- Closes the end of a gearbox's hollow output and pulls a keyed shaft into it.
- The same washer should serve two gearboxes: hub bores 14 and 18 mm, with 0.5 mm chamfers. A keyway runs right through each hub: 5 mm wide and out to 9.3 mm from the axis in the smaller, 6 mm wide and out to 11.8 mm in the larger.
- The shaft stops 1 mm inside the hub, so it gives the washer no support.
- M6 button head screw, head 10.5 mm across, tightened to 9 N m: about 7.5 kN.
- It turns with the hub. A fixed seal begins at 25 mm diameter on the smaller gearbox and must not be touched.
- Oil mist; 600 a year.

The larger bore decides the size. With its chamfer it is 19 mm wide at the face, so a 22 mm washer still has a seat 1.5 mm wide and stays clear of the seal at 25 mm. The larger hub's keyway breaks that seat for 6 mm and runs 0.8 mm past the washer's edge, so a slit stays open there. It lets out no gearbox oil, which the seals hold outside the hub.

The washer bridges that bore with the screw pulling at its middle. The bending moment is 7.5 kN × 5.9 mm / 2π = 7 N m on a section 7.7 mm wide. At 5 mm thick that gives about 220 MPa; at 4 mm it would be about 340 MPa, past the 240 MPa or so at which soft 303 bar yields, and the washer would dish. The keyway's gap in the seat adds about a sixth to the bending, but as the washer bends it bears on the bore's edge, 0.75 mm nearer the screw, which takes most of that off again. That leaves about 230 MPa at 5 mm: under yield, with little in hand.

It is turned off stainless bar, which needs no plating against the oil mist, with a plain 6.6 mm hole. The seat is faced, and the outer edge has a 0.5 mm chamfer.

The part in FreeCAD (millimetres):

```python
"""End washer."""

import FreeCAD as App
import Part
from FreeCAD import Vector

LEAD_IN = 0.5  # chamfer of the outer edge, on the screw's side
M6_CLEAR = 6.6
WASHER_D = 22
WASHER_T = 5

washer = Part.makeCylinder(WASHER_D / 2, WASHER_T)
top_edges = [e for e in washer.Edges if abs(e.CenterOfMass.z - WASHER_T) < 1e-6]
washer = washer.makeChamfer(LEAD_IN, top_edges)
hole = Part.makeCylinder(M6_CLEAR / 2, WASHER_T + 2, Vector(0, 0, -1))
washer = washer.cut(hole)

result = washer
Part.show(result)
```
